Two circuit boards at the rear of a robot joint hang on this part: a 55 x 1.6 mm encoder board, which must not shift, and a control board, whose plugs are pushed in by hand. Counted from the encoder board's rear face, the motor casing offers a face 4.3 mm ahead, with a 63 mm bore 1 mm deep round it and, on a 59 mm circle, six M2 threads (15°, every 60°) and a 2 mm dowel (165°), while the control board begins 8.3 mm behind. Both boards have M2.5 holes on a 50 mm circle at 60°, 180° and 300°, the control board a fourth at 230° by its power sockets; a 34 mm ring turns in the middle from 1.4 mm behind, a 5.5 x 3 mm connector joins the boards at 90° and 22 mm radius, the air is dry, and 1,000 are needed yearly.

The encoder board needs a flat, located seat, so this is a turned ring of 6061-T6 whose 62.98 mm outside fits the casing's bore.

The board lies on a 3 mm floor inside a 55.2 mm wall. The wall is 3.9 mm thick, so the M2 screws pass through it lengthwise and leave 0.8 mm inside their holes. The floor's 44 mm bore clears the turning ring by 5 mm all round.

At the rear the metal is milled away to four bosses, 5.5 mm across, that end at 8.3 mm and carry the control board. The fourth supports that board between its power sockets, where plugging would bend it. The bosses are tapped M2.5 right through, so three of them take threaded fasteners from both sides.

An 8 mm notch at 90° lets the connector through the floor.

The model, in build123d:

```python
"""Encoder seat. The encoder board lies in its front, and the control board on the four bosses at its rear."""

import math
from build123d import *

CLEARANCE = {2: 2.2, 2.5: 2.9, 3: 3.4}
EDGE = 0.3
SLIP = 0.02
BALL_W = 7
SNAP_T = 1.2
CASING_L = 29
BOSS_DEPTH = 20
BOSS_MARGIN = 1.3
CARRIER_HUB_L = 5
CARRIER_STEP_L = 3.5
CARRIER_T = 3
CODE_T = 1.5
SENSOR_H = 0.9
READ_GAP = 0.5
SEAT_D, SEAT_ID, SEAT_WALL_H, SEAT_PCD = 63, 44, 4.3, 59
SEAT_FLOOR_T, SEAT_BOSS_D, SEAT_NOTCH_D, SEAT_SCREWS, SEAT_SCREW_ANGLE = 3, 5.5, 8, 6, 15
SEAT_DOWEL_ANGLE = 165
SEAT_DOWEL_HOLE = 2.1
ENCODER_BOARD_D = 55
BOARD_T = 1.6
PROP_ANGLE = 230
PILLARS = 3
PILLAR_PCD = 50
PILLAR_ANGLE = 60
PILLAR_L = 6
PILLAR_GAP = 0.1  # left between the 6 mm standoffs behind the control board and the floor of the joint's back cover
COVER_L = 35
COVER_FLOOR_T = 2.5
STACK_Y = 22
SNAP_Z = -BOSS_DEPTH - BOSS_MARGIN - SNAP_T
REAR_BEARING_Z = SNAP_Z - BALL_W
CARRIER_L = CARRIER_HUB_L + CARRIER_STEP_L + CARRIER_T
CODE_Z = REAR_BEARING_Z - CARRIER_L
SEAT_Z = CODE_Z - CODE_T - READ_GAP - SENSOR_H - BOARD_T
COVER_Z = -CASING_L
BACK_Z = COVER_Z - COVER_L
PARTS_Z = BACK_Z + COVER_FLOOR_T + PILLAR_GAP + PILLAR_L
BOARD_Z = PARTS_Z + BOARD_T
DOWN = (Align.CENTER, Align.CENTER, Align.MAX)


def polar(radius, angle):
    return radius * math.cos(math.radians(angle)), radius * math.sin(math.radians(angle))


def spaced(count, start=0):
    return [start + k * 360 / count for k in range(count)]


def corners(side):
    """One side of a turned section as (diameter, z) points, with its chamfers worked out."""
    points = []
    for k, (d, z, *size) in enumerate(side):
        if not size:
            points.append((d, z))
            continue
        for next_d, next_z, *_ in (side[k - 1], side[k + 1]):
            share = size[0] / math.hypot((next_d - d) / 2, next_z - z)
            points.append((d + (next_d - d) * share, z + (next_z - z) * share))
    return points


def sides(outside, inside):
    """Outside and bore of a turned section, each from the rear face to the front face, with the chamfers at both faces."""
    return tuple(corners([other[0][:2], *side, other[-1][:2]])[1:-1] for side, other in ((outside, inside), (inside, outside)))


def half_section(outside, inside):
    outer, inner = sides(outside, inside)
    with BuildSketch(Plane.XZ) as section:
        with BuildLine():
            Polyline([(d / 2, z) for d, z in outer + inner[::-1]], close=True)
        make_face()
    return section.sketch


SEAT_OUTSIDE = [(SEAT_D - SLIP, -SEAT_FLOOR_T, EDGE), (SEAT_D - SLIP, SEAT_WALL_H, EDGE)]
SEAT_INSIDE = [(SEAT_ID, -SEAT_FLOOR_T), (SEAT_ID, 0), (ENCODER_BOARD_D + 0.2, 0), (ENCODER_BOARD_D + 0.2, SEAT_WALL_H, EDGE)]
SEAT_END, PILLAR_ANGLES = BOARD_Z - SEAT_Z, spaced(PILLARS, PILLAR_ANGLE)
BOSS_ANGLES = sorted([*PILLAR_ANGLES, PROP_ANGLE])

with BuildPart() as seat:
    revolve(half_section(SEAT_OUTSIDE, SEAT_INSIDE), Axis.Z)
    with Locations([polar(PILLAR_PCD / 2, a) for a in BOSS_ANGLES]):
        Cylinder(SEAT_BOSS_D / 2, -SEAT_END, align=DOWN)
        with Locations(Location((0, 0, SEAT_END), (180, 0, 0))):
            CounterSinkHole(2.5 / 2, 2.5 / 2 + EDGE, -SEAT_END, counter_sink_angle=90)
    with Locations((0, STACK_Y)):
        Cylinder(SEAT_NOTCH_D / 2, SEAT_FLOOR_T, align=DOWN, mode=Mode.SUBTRACT)
    with PolarLocations(SEAT_PCD / 2, SEAT_SCREWS, SEAT_SCREW_ANGLE):
        Hole(CLEARANCE[2] / 2)
    with Locations(polar(SEAT_PCD / 2, SEAT_DOWEL_ANGLE)):
        Hole(SEAT_DOWEL_HOLE / 2)

result = seat.part
```
